Each gluing table carries its own controls behind its rear skirt. I need the enclosure that holds them and shields them from strings of glue. Datum is the middle of the rear opening, on the inner faces of the two rear rails, seen from behind. The rails are 288 mm apart and have M5 threads at x ±190, y ±164. The legs leave 520 mm of width. Stay within 110 mm ahead of the rails; a vented skirt closes the back, 36 mm behind the datum.

Controls weigh about 2 kg and stand up to 70 mm high, with wiring above. Some run on 230 V, so the enclosure needs an M4 earth stud inside, at x -225, y -100. M4 fixings, x/y: -226, -54, -36, 66, 98 and 222 at y 85; -203 and 83 at y -25. A circuit board needs M3 at x 134 and 206, y -46 and -4. Eleven cables enter from below through a frame that needs a 170 x 16 mm opening and M4 screws 190 mm apart. We need 120 a year.

The rails and skirt already close the back, so this can be an open pan: one piece of 2 mm DC01, laser cut, folded and zinc plated. That needs no tooling at 120 a year.

It is 516 mm wide, which leaves 2 mm to each leg. The mounting face lies 98 mm ahead of the rails, 28 mm more than the tallest module needs, and wires can also use the space between the rails. Top and bottom walls end in outward flanges that lie on the rails. Their 7 mm holes give the M5 screws some adjustment.

Module threads are cut straight into the sheet. M4 gets nearly three turns in 2 mm, enough for about 2 kg of controls shared over eight screws, and no nuts are needed behind. The M4 earth stud, 10 mm long, is welded to the mounting face before plating; the program does not draw it. The cable opening is in the bottom wall, 62 mm from the mounting face. The folded corners stay open by nearly 3 mm, so the pan keeps out strings of glue, but not fine dust.

The part in CadQuery (millimetres):

```python
"""Station tray. The origin is the middle of the mounting face, 98 mm ahead of the brief's datum; x and y are as in the brief, and z points back to the rails."""

import cadquery as cq

SHEET_BREAK = 0.3


def corners(dx, dy, x=0, y=0):
    """Four points, dx and dy to each side of x, y."""
    return [(x + i * dx, y + j * dy) for i in (-1, 1) for j in (-1, 1)]


TABLE_W = 600
TABLE_TOP = 750
TOP_T = 10
TUBE = 40
FRAME_TOP = TABLE_TOP - TOP_T
LONG_RAIL_L = TABLE_W - 2 * TUBE
RAIL_Z = (392, FRAME_TOP - TUBE / 2)
OPENING_H = RAIL_Z[1] - RAIL_Z[0] - TUBE
TRAY_SCREW_X = 190
EAR = 6
PAN_W, PAN_D, PAN_T, PAN_FLANGE = LONG_RAIL_L - 4, 98, 2, 34  # a station's tray is a pan, which shuts its controls in against the rear rails, legs and skirt
ENTRY_CUT = (170, 16)
ENTRY_Z = 62
ENTRY_SCREWS = [(-95, 0), (95, 0)]
RAIL_END = 7
RAILS = {"Short mounting rail": 200, "Long mounting rail": 300}
ON_RAILS = {"PLC": (110, 90, 66), "Terminal block": (130, 45, 50), "Interface relay": (16, 78, 66), "Main breaker": (54, 80, 75), "Contactor": (45, 75, 90), "Tank controller": (45, 85, 80),
            "Control terminals": (170, 60, 60), "Power terminals": (270, 60, 60)}
MODULES = {"Power supply": (160, 98, 30), "Stepper driver": (112, 76, 34), "Speed controller": (90, 60, 70), "Inverter": (85, 140, 112), "Heater relay": (58, 44, 28), **ON_RAILS}
STATION_ROWS = (85, -25)
STATION_RAILS = [("Long mounting rail", -60, STATION_ROWS[1])]
STATION_MODULES = [("Power supply", -140, STATION_ROWS[0]), ("Speed controller", 15, STATION_ROWS[0]), ("Stepper driver", 160, STATION_ROWS[0]),
                   ("Terminal block", -130, STATION_ROWS[1]), ("Interface relay", -50, STATION_ROWS[1]), ("PLC", 22, STATION_ROWS[1])]
BOARD_AT = (170, STATION_ROWS[1])
BOARD_SCREWS = corners(36, 21, *BOARD_AT)


def ears(name, x=0, y=0):
    """The two screws of a rail, or of a module that needs no rail."""
    reach = RAILS[name] / 2 - RAIL_END if name in RAILS else MODULES[name][0] / 2 + EAR
    return [] if name in ON_RAILS else [(x - reach, y), (x + reach, y)]


TRAY_SCREWS = corners(TRAY_SCREW_X, (RAIL_Z[1] - RAIL_Z[0]) / 2)
MODULE_SCREWS = [p for m in STATION_RAILS + STATION_MODULES for p in ears(*m)]
PAN_BACK = (PAN_W - 4 * PAN_T, OPENING_H - 2 * PAN_T)  # the flat between its bends
PAN_X, PAN_Y, PAN_RIM = (PAN_W - PAN_T) / 2, (OPENING_H + PAN_T) / 2, PAN_D - PAN_T / 2
BEND = 2 * PAN_T  # outside radius; the inside radius is PAN_T
brushed = True

# back, long walls and flanges
tray = (
    cq.Workplane("YZ", origin=(-PAN_BACK[0] / 2, 0, 0))
    .moveTo(0, 0)
    .hLineTo(PAN_BACK[1] / 2)
    .tangentArcPoint((PAN_T, PAN_T))
    .vLineTo(PAN_D - BEND)
    .tangentArcPoint((BEND, BEND))
    .hLineTo(PAN_Y + PAN_FLANGE)
    .vLine(-PAN_T)
    .hLineTo(OPENING_H / 2 + BEND)
    .tangentArcPoint((-PAN_T, -PAN_T))
    .vLineTo(PAN_T)
    .tangentArcPoint((-BEND, -BEND))
    .hLineTo(0)
    .mirrorY()
    .extrude(PAN_BACK[0])
)

# back and short walls
sides = (
    cq.Workplane("XZ", origin=(0, PAN_BACK[1] / 2, 0))
    .moveTo(0, 0)
    .hLineTo(PAN_BACK[0] / 2)
    .tangentArcPoint((PAN_T, PAN_T))
    .vLineTo(PAN_D)
    .hLine(PAN_T)
    .vLineTo(PAN_T)
    .tangentArcPoint((-BEND, -BEND))
    .hLineTo(0)
    .mirrorY()
    .extrude(PAN_BACK[1])
)
tray = tray.union(sides)

# screws to the rails
tray = tray.cut(cq.Workplane("XY", origin=(0, 0, PAN_D)).pushPoints(TRAY_SCREWS).circle(7 / 2).extrude(-PAN_T))

# cable entry and its screws
entry = cq.Workplane("XY").box(ENTRY_CUT[0], PAN_T, ENTRY_CUT[1]).edges("|Y").fillet(3)
tray = tray.cut(entry.translate((0, -PAN_Y, ENTRY_Z)))
tray = tray.cut(cq.Workplane("XZ", origin=(0, -OPENING_H / 2, ENTRY_Z)).pushPoints(ENTRY_SCREWS).circle(4 / 2).extrude(PAN_T))

# screws of the rails, modules and board
tray = tray.cut(cq.Workplane("XY").pushPoints(MODULE_SCREWS).circle(4 / 2).extrude(-PAN_T))
tray = tray.cut(cq.Workplane("XY").pushPoints(BOARD_SCREWS).circle(3 / 2).extrude(-PAN_T))

if brushed:
    # the cut edges of the outer side, round all its bends; round holes stay square
    end_x, end_y = PAN_BACK[0] / 2, PAN_BACK[1] / 2
    out_x, out_y = PAN_W / 2, OPENING_H / 2 + PAN_T
    flange_y, under_flange = PAN_Y + PAN_FLANGE, PAN_D - PAN_T
    spots = []
    for i in (-1, 1):
        spots += [(0, i * flange_y, under_flange), (i * out_x, 0, PAN_D)]
        for j in (-1, 1):
            spots += [
                (i * end_x, j * PAN_Y, -PAN_T / 2),
                (i * end_x, j * out_y, PAN_D / 2 - PAN_T / 2),
                (i * end_x, j * (out_y + 1), under_flange - 1),
                (i * end_x, j * (out_y + PAN_T + flange_y) / 2, under_flange),
                (i * PAN_X, j * end_y, -PAN_T / 2),
                (i * out_x, j * end_y, (PAN_D + PAN_T) / 2),
            ]
    edges = [tray.edges(cq.selectors.NearestToPointSelector(spot)).val() for spot in spots]
    edges += tray.edges(
        cq.selectors.BoxSelector(
            (-ENTRY_CUT[0] / 2 - 1, -out_y - 0.5, ENTRY_Z - ENTRY_CUT[1] / 2 - 1),
            (ENTRY_CUT[0] / 2 + 1, -out_y + 0.5, ENTRY_Z + ENTRY_CUT[1] / 2 + 1),
        )
    ).vals()
    tray = tray.newObject(edges).chamfer(SHEET_BREAK)

result = tray
```
